This hub joins a centrifuge's motor shaft to a 60 g plastic rotor, about 100 g with full tubes, that users lift off for washing.

Heights are above the motor's face.

- Shaft: 3.175 mm, ending at 20 mm, with a flat 1.2 mm from its axis down to 5.5 mm. The motor's collar ends at 4.5 mm.
- Rotor: a flat seating face at 16.5 mm, 14.8 mm across, in a recess 2 mm deep in its underside. From it a conical bore rises 5 mm, 11 mm wide at the face and leaning 15 degrees a side.
- The rotor must sit at one height, centred within 0.05 mm, and never jam.
- A plastic clip with a 9.0 mm bore, 4.5 mm high, is fixed on the hub from 5.5 mm up. Its two tabs rise beside the hub, 14.4 mm apart at their roots; they drive the rotor and hold it down.
- Load at 10,000 rpm: 53 N sideways from 1 g of imbalance; up to 0.1 N m when braking.
- Spilt samples and 70% ethanol reach it.
- 10,000 a year.

Height and centring are given to separate faces. A flat shoulder, 14 mm across, carries the rotor. Above it a 15 degree cone only centres, with 0.03 mm of play a side. If the cone carried the rotor, 0.05 mm of radius would shift its height by 0.05 / tan 15° = 0.19 mm, and it could wedge. With full tubes the play costs 0.1 x 0.00003 x 1,047² = 3.3 N of imbalance. The shaft's clearance in the bore adds (3.2 - 3.175) / 2 = 0.0125 mm, so the rotor can sit 0.0425 mm off the shaft's axis. With 0.05 mm of play a side it could sit 0.0625 mm off, 0.0125 mm too far. For 2 mm above the shoulder the cone gives way to a straight neck, clear of the rotor's edge.

The shaft ends on a step 14.5 mm up the 3.2 mm bore, which sets the hub 1 mm above the motor's collar. One cross hole takes two opposed M4 set screws, one on the flat, so they nearly balance each other.

The peg below is 9.08 mm across and knurled, a press fit in the clip.

Turning 6061 aluminium makes bore, shoulder and cone in one chucking, so they run true together. The metal also holds the screws' threads. Anodising protects it.

The part in CadQuery (millimetres):

```python
"""Hub core; z = 0 is the end of its peg, 5.5 mm above the motor's face."""

import math
import cadquery as cq

CORE_PEG, CORE_PEG_L, CORE_PRESS, CORE_D, CORE_H, CORE_L, SET_SCREW_Z = 9, 4.5, 0.08, 14, 9, 19.5, 7.7
SHOULDER, RELIEF = 2, 2  # the rotor lies on the core's shoulder, in a recess so deep, and so can't wedge on the cone
CONE, CONE_D, CONE_PLAY = 15, 11, 0.03  # half angle and mouth of the cone that centres the rotor, and its play a side
CORE_BORE, CORE_DEPTH, CORE_PILOT = 3.2, 14.5, 2.8  # the shaft's end seats on the step at the end of the bore


def tan(degrees):
    return math.tan(math.radians(degrees))


def core_profile():
    """The hub core's outside, from the end of its peg to its nose."""
    r, peg, seat = CORE_D / 2, (CORE_PEG + CORE_PRESS) / 2, CORE_H + SHOULDER
    neck, nose = (CONE_D / 2 - CONE_PLAY - rise * tan(CONE) for rise in (RELIEF, CORE_L - seat))
    return [(peg - 0.5, 0), (peg, 0.5), (peg, CORE_PEG_L), (r, CORE_PEG_L), (r, seat), (neck, seat), (neck, seat + RELIEF), (nose, CORE_L)]


def make_hub_core():
    """Its shoulder carries the rotor, its cone centres it, and its knurled peg carries the clip; two opposed M4 set screws keep it balanced, one on the shaft's flat."""
    bore, pilot, end = CORE_BORE / 2, CORE_PILOT / 2, CORE_DEPTH + 1
    core = (
        cq.Workplane("XZ")
        .polyline([(bore, 0), *core_profile(), (0, CORE_L), (0, end + pilot * tan(31)), (pilot, end), (pilot, CORE_DEPTH), (bore, CORE_DEPTH)])
        .close()
        .revolve(360, (0, 0, 0), (0, 1, 0))
    )
    set_screws = cq.Workplane("XZ").center(0, SET_SCREW_Z).circle(2).extrude(CORE_D, both=True)
    return core.cut(set_screws)


result = make_hub_core()
```
